A motor pulley drives this shaft, which passes the torque to a toothed-belt sprocket beside it. All positions are from the frame's mid-plane, belt side negative.

- Pulley: bore 30, 45 long, key 8 x 7 x 40, outside -140. Its belt pulls 1,000 N at -168.
- Sprocket: on a taper bush of bore 30, 25.4 long, outer end at -140, key 8 x 7 x 22. The bush sets the belt's plane, so it needs a fixed stop. The belt pulls 3,100 N at -124.
- Bearings: two inserts of bore 35, centred at ±78, inner rings out to ±103.4, slid on and locked by set screws.
- Torque: 65 N m, at up to 240 rpm.

The shaft goes into a closed frame from the belt side, before its bearings. Yearly need: 300.

Both pulls hang outside the belt-side bearing. Together they bend the shaft there with 3,100 x 46 + 1,000 x 90 = 232,600 N mm, or 233 N m. On 35 mm that is 55 MPa, which plain C45 carries, so I turn it from bar, mill the keyways and grind the seats.

There are only two diameters. The belt end is 30 from -190 to -114.6, which gives the pulley 50 mm and so keeps it 5 mm clear of the belt. The step at -114.6 stops the taper bush.

From there the shaft runs at 34.98 to +111, past the second bearing's ring. The 0.02 mm of play lets the inserts slide to their places. Nothing sits between the bearings, so the middle stays plain.

Both keyways lie on one line and have round ends. Centre holes at both ends serve turning and grinding.

The part in CadQuery (millimetres):

```python
"""Input shaft."""

from math import cos, pi
import cadquery as cq

CHAMFER, LEAD_IN = 1, 0.5
HALF_W = 16
BELT_MID = -124
BELT_OUT = BELT_MID - HALF_W
BUSH_L = 25.4
SLIP = 0.02
SHAFT_D = 35
SHAFT_END = 111
INPUT_START = -190
END_D, END_SHOULDER = 30, BELT_OUT + BUSH_L  # the taper bush stands against this shoulder
CENTRE_D = 5
BUSH_KEY, DRIVE_KEY = (8, 7, 22), (8, 7, 40)  # width, height, length
KEY_PROUD = 3
KEY_TIGHT = 0.03
INPUT_KEYS = [(BUSH_KEY, END_D, BELT_OUT + BUSH_KEY[2] / 2), (DRIVE_KEY, END_D, (INPUT_START + BELT_OUT) / 2)]


def shaft(start, keys):
    """Each seat is smaller than the one behind it."""
    d = SHAFT_D - SLIP
    end = (
        cq.Workplane("XY", origin=(0, 0, start))
        .circle(END_D / 2)
        .extrude(END_SHOULDER - start)
        .edges("<Z")
        .chamfer(CHAMFER)
    )
    journal = (
        cq.Workplane("XY", origin=(0, 0, END_SHOULDER))
        .circle(d / 2)
        .extrude(SHAFT_END - END_SHOULDER)
        .edges("<Z")
        .chamfer(LEAD_IN)
        .edges(">Z")
        .chamfer(CHAMFER)
    )
    part = end.union(journal)
    for z, way in ((start, 1), (SHAFT_END, -1)):
        centre = cq.Solid.makeCone(CENTRE_D / 2, 0, CENTRE_D * cos(pi / 6), cq.Vector(0, 0, z), cq.Vector(0, 0, way))
        part = part.cut(cq.Workplane(obj=centre))
    for key, seat_d, z in keys:
        part = part.cut(make_key(key[0] - KEY_TIGHT, *key[1:], seat_d, z))
    return part


def make_key(width, height, length, d, z):
    """A key lying along the shaft, on the floor of its keyway."""
    return (
        cq.Workplane("YZ", origin=(d / 2 + KEY_PROUD - height, 0, z))
        .slot2D(length, width, 90)
        .extrude(height)
    )


result = shaft(INPUT_START, INPUT_KEYS)
```
